A window cleaning robot sprays small doses of water on the glass. Its nozzle is a cup with a plain 0.4 mm orifice, which alone would give a jet. This insert has to turn the jet into a cone of fine mist.

- Nozzle: acetal, bore 4.7 mm, with a flat blind end. The orifice opens at the centre of that end.
- Supply: a soft tube piece fills the bore behind the insert and ends 2.4 mm from the blind end. Water arrives through its 2 mm middle.
- The insert must stay put without further parts, and the orifice must remain the narrowest way.
- Water with cleaning fluid, in short pulses from a small diaphragm pump.
- Needed: 240,000 a year.

Mist needs water that spins before it leaves. The front face therefore has a round chamber, 1.6 mm across and 0.4 mm deep, over the orifice. Two grooves, 0.4 mm square, enter it along its edge from opposite sides. Together they have 0.32 mm² against the orifice's 0.13 mm², so the orifice still sets the flow.

The tube piece covers most of the back. A slot 1.2 mm wide and 0.6 mm deep leads the water outward under it, and two flats on the sides lead it forward to the grooves.

The body is 4.76 mm across, 0.06 mm more than the bore, and holds by that press fit. A small chamfer starts it. It is 2.4 mm long and fills the space up to the tube.

Moulded acetal suits the fine grooves and the water. The gate sits on a flat, clear of the bore. The cone's angle has to be tried on samples.

The part in CadQuery (millimetres):

```python
"""Swirl core. The water passes its two flats and enters the chamber by two tangential grooves; it leaves the orifice as a cone of mist of about 60 degrees.
z points out of the nozzle, along its bore; the bore's blind end, on which the front face lies, is at z = -3.4."""

import cadquery as cq

NOZZLE_TIP = -2
NOZZLE_BORE = 4.7
SWIRL_Z = NOZZLE_TIP - 1.4
SWIRL_L = 2.4
SWIRL_D = 1.6
SWIRL_SLOT = 0.6
SWIRL_FLAT = NOZZLE_BORE / 2 - 0.6

back, r = SWIRL_Z - SWIRL_L, SWIRL_D / 2
rear = cq.Plane(origin=(0, 0, back))
front = cq.Plane(origin=(0, 0, SWIRL_Z))

flats = cq.Workplane(rear).rect(2 * SWIRL_FLAT, 6).extrude(SWIRL_L)
chamber = cq.Workplane(front).circle(r).extrude(-0.4)
grooves = (
    cq.Workplane(front)
    .pushPoints([(1.5, r - 0.2), (-1.5, 0.2 - r)])
    .rect(3, 0.4)
    .extrude(-0.4)
)
slot = cq.Workplane(rear).rect(6, 1.2).extrude(SWIRL_SLOT)

core = (
    cq.Workplane(rear)
    .circle((NOZZLE_BORE + 0.06) / 2)
    .extrude(SWIRL_L)
    .faces(">Z")
    .edges()
    .chamfer(0.2)
    .intersect(flats)
    .cut(chamber)
    .cut(grooves)
    .cut(slot)
)

result = core
```
